A 2 kg camera gimbal hangs from this plate, which itself rests on twelve silicone balls. Its centre of mass lies about 17 mm off the pan axis and turns with the pan. All positions are from the pan axis. The balls button in by 8 mm necks, three to a group on 25 mm circles about (±55, ±46), at 40°, 160° and 280° in one quadrant and mirrored in the others. The pan motor hangs by four M3 screws at 45° on a 30 mm circle, a cable grommet for a 14 mm hole sits at the centre, and a stop post takes an M3 screw at (0, 42).

Four fixed 8 mm posts pass through at (±36, -30) and (±32, 27), and the plate must be free to sway 3.5 mm round them. A hard landing loads it with 20 g, after which it must spring back flat. It flies outdoors; 40 a year.

The fixed posts set the weak point. Each needs a 15 mm hole for the sway, and all four lie on the straight lines from the pan axis to the ball groups. A 30 mm wide arm would keep only 15 mm of metal there.

At 20 g the groups push with about 98 N each on average. The group that the gimbal's mass is panned toward, 72 mm from the axis, pushes with 98 x (1 + 2 x 17 / 72), about 144 N, up to 30 mm outside the hole. In a 1.9 mm sheet that would bend such an arm to 144 x 30 / (15 x 1.9² / 6), about 479 MPa, and even 7075-T6 sheet is sure to spring back only up to about 470 MPa.

So the arms are 36 mm wide. That keeps 21 mm of metal at the holes and brings the stress down to 144 x 30 / (21 x 1.9² / 6), about 342 MPa. 6061-T6 would still stay bent, but 7075-T6 springs back. So I change the alloy and keep the thin sheet, which hangs less mass on the balls. The middle disc is 70 mm across, because on a 64 mm one the 2 mm corner radii wouldn't fit between these arms and the lug.

The rest is a flat laser cut: a cross with a 70 mm disc in the middle, a round 45 mm pad for each group of balls, and a 16 mm wide lug for the stop post.

CAD program (FreeCAD, mm):

```python
"""Upper damper plate. Lies on the dampers, and the pan motor hangs from it. The posts pass through it freely."""

import math
import FreeCAD as App
import Part
from FreeCAD import Vector

SHEET = 1.9
M3_CLEAR = 3.4


def ring_of(circle, count, start=0):
    angles = [math.radians(start + 360 / count * k) for k in range(count)]
    return [(circle / 2 * math.cos(a), circle / 2 * math.sin(a)) for a in angles]


PAN_MOTOR_BELL_HOLES = ring_of(30, 4, 45)
HUB_WAY_D = 14
HANG_FRONT = (36, -30)
HANG_REAR = (32, 27)
HANG_D = 8
HANG_POSTS = [(side * x, y) for x, y in (HANG_FRONT, HANG_REAR) for side in (-1, 1)]
DAMPER_GROUP, DAMPER_RING, DAMPER_ARM, DAMPER_SWAY = (55, 46), 25, 36, 3.5  # the arm keeps 21 mm of metal at a post's hole
DAMPER_D = 20
DAMPER_NECK = 8
DAMPERS = [(i * (DAMPER_GROUP[0] + x), j * (DAMPER_GROUP[1] + y)) for i in (-1, 1) for j in (-1, 1) for x, y in ring_of(DAMPER_RING, 3, 40)]
PAN_STOP_RADIUS = 42


def holes(points, d):
    """Cutters for round holes through the sheet."""
    return [Part.makeCylinder(d / 2, SHEET + 2, Vector(x, y, -1)) for x, y in points]


def round_corners(plate, radius):
    """Rounds every sharp upright corner of the plate to the given radius."""
    # the lug's sides run smoothly into its round end at PAN_STOP_RADIUS
    corners = [e for e in plate.Edges
               if abs(e.CenterOfMass.z - SHEET / 2) < 0.01
               and abs(e.CenterOfMass.y - PAN_STOP_RADIUS) > 0.01]
    return plate.makeFillet(radius, corners)


def damper_plate(middle_d, lug_w):
    """A cross with a pad for three dampers at each end, and a lug at the pan stop."""
    origin, up = Vector(0, 0, 0), Vector(0, 0, 1)
    ends = [(i * DAMPER_GROUP[0], j * DAMPER_GROUP[1]) for i, j in ((-1, -1), (1, 1), (-1, 1), (1, -1))]

    # the seams of the round parts are turned into the arms
    middle = Part.makeCylinder(middle_d / 2, SHEET)
    middle.rotate(origin, up, math.degrees(math.atan2(DAMPER_GROUP[1], DAMPER_GROUP[0])))

    parts = []
    for x, y in ends:
        angle = math.degrees(math.atan2(y, x))
        arm = Part.makeBox(math.hypot(x, y), DAMPER_ARM, SHEET, Vector(0, -DAMPER_ARM / 2, 0))
        arm.rotate(origin, up, angle)
        pad = Part.makeCylinder(DAMPER_RING / 2 + DAMPER_D / 2, SHEET)
        pad.rotate(origin, up, angle + 180)
        pad.translate(Vector(x, y, 0))
        parts += [arm, pad]

    r = lug_w / 2
    a, b = Vector(-r, 0, 0), Vector(r, 0, 0)
    c, d = Vector(r, PAN_STOP_RADIUS, 0), Vector(-r, PAN_STOP_RADIUS, 0)
    lug = Part.Wire([
        Part.LineSegment(a, b).toShape(),
        Part.LineSegment(b, c).toShape(),
        Part.Arc(c, Vector(0, PAN_STOP_RADIUS + r, 0), d).toShape(),
        Part.LineSegment(d, a).toShape(),
    ])
    parts.append(Part.Face(lug).extrude(Vector(0, 0, SHEET)))

    plan = round_corners(middle.multiFuse(parts).removeSplitter(), 2)
    return plan.cut(holes(DAMPERS, DAMPER_NECK))


plate = damper_plate(70, 16)
plate = plate.cut(
    holes([(0, 0)], HUB_WAY_D)
    + holes(HANG_POSTS, HANG_D + 2 * DAMPER_SWAY)
    + holes(PAN_MOTOR_BELL_HOLES + [(0, PAN_STOP_RADIUS)], M3_CLEAR)
)

result = plate
Part.show(result)
```
